- A link in the middle stage of a three-stage scissor guide, which keeps a belt-hung lifting head from swinging.
- Datum: the middle pin. The other pins lie 310 mm to each side, in line.
- Each pin is a 16 mm axle with an M10 threaded end. The link is clamped against the axle's shoulder with 15 kN and must not turn on it. The shoulder has a small root radius.
- From the shoulder outward there are 25 mm for link and lock nut.
- With the guide folded, the next parallel link is 40 mm away.
- The links of the crossing frames pass 1.4 mm from the inner face.
- A hose or cable is clipped to the outer face 200 mm from the middle, both ways, with M5 screws.
- Load: the belts carry the weight. A stop on the end buffers throws about 250 N sideways, shared by two scissors.
- 80 needed yearly.

Folded, the links lie 40 mm apart, so a 30 mm wide bar with round ends leaves 10 mm between neighbours. It is 650 mm long, laser cut from 6 mm S235. With a lock nut of about 11 mm it stays inside the 25 mm available.

The three pin holes set how freely the scissors run, so they are drilled in one jig. At 10.1 mm they fit closely on the M10 ends. A 0.5 mm countersink on the inner face clears the radius at the shoulder, so the link seats flat. The shoulder then presses on the link with about 145 MPa, below yield.

Two tapped M5 holes hold the clips directly, with no nut on the inner face to catch the neighbouring frame. The powder coat is masked at holes and threads, and on both faces in a 20 mm circle round each pin hole: under the shoulder or the nut it would creep, and the clamp would loosen. The buffer stop remains to be tested.

The part in OpenSCAD (millimetres):

```openscad
// Outer link.

$fn = 96;

PLATE = 6;
LEAD = 0.5;
LINK = 620;
LINK_W = 30;
SPIGOT_D = 10;
LINK_CLIP_X = 200;
AXLE_HOLE = SPIGOT_D + 0.1;
eps = 0.01;

module profile() {
    difference() {
        hull()
            for (x = [-LINK / 2, LINK / 2])
                translate([x, 0]) circle(d = LINK_W);
        for (k = [-1:1])
            translate([k * LINK / 2, 0]) circle(d = AXLE_HOLE);
        // tapped M5
        for (x = [-LINK_CLIP_X, LINK_CLIP_X])
            translate([x, 0]) circle(d = 5);
    }
}

module link() {
    difference() {
        linear_extrude(PLATE, center = true) profile();
        // countersunk, to clear the radius under an axle's shoulder
        for (k = [-1:1])
            translate([k * LINK / 2, 0, -PLATE / 2 - eps])
                cylinder(h = LEAD + 2 * eps,
                         r1 = AXLE_HOLE / 2 + LEAD + eps,
                         r2 = AXLE_HOLE / 2 - eps);
    }
}

link();
```
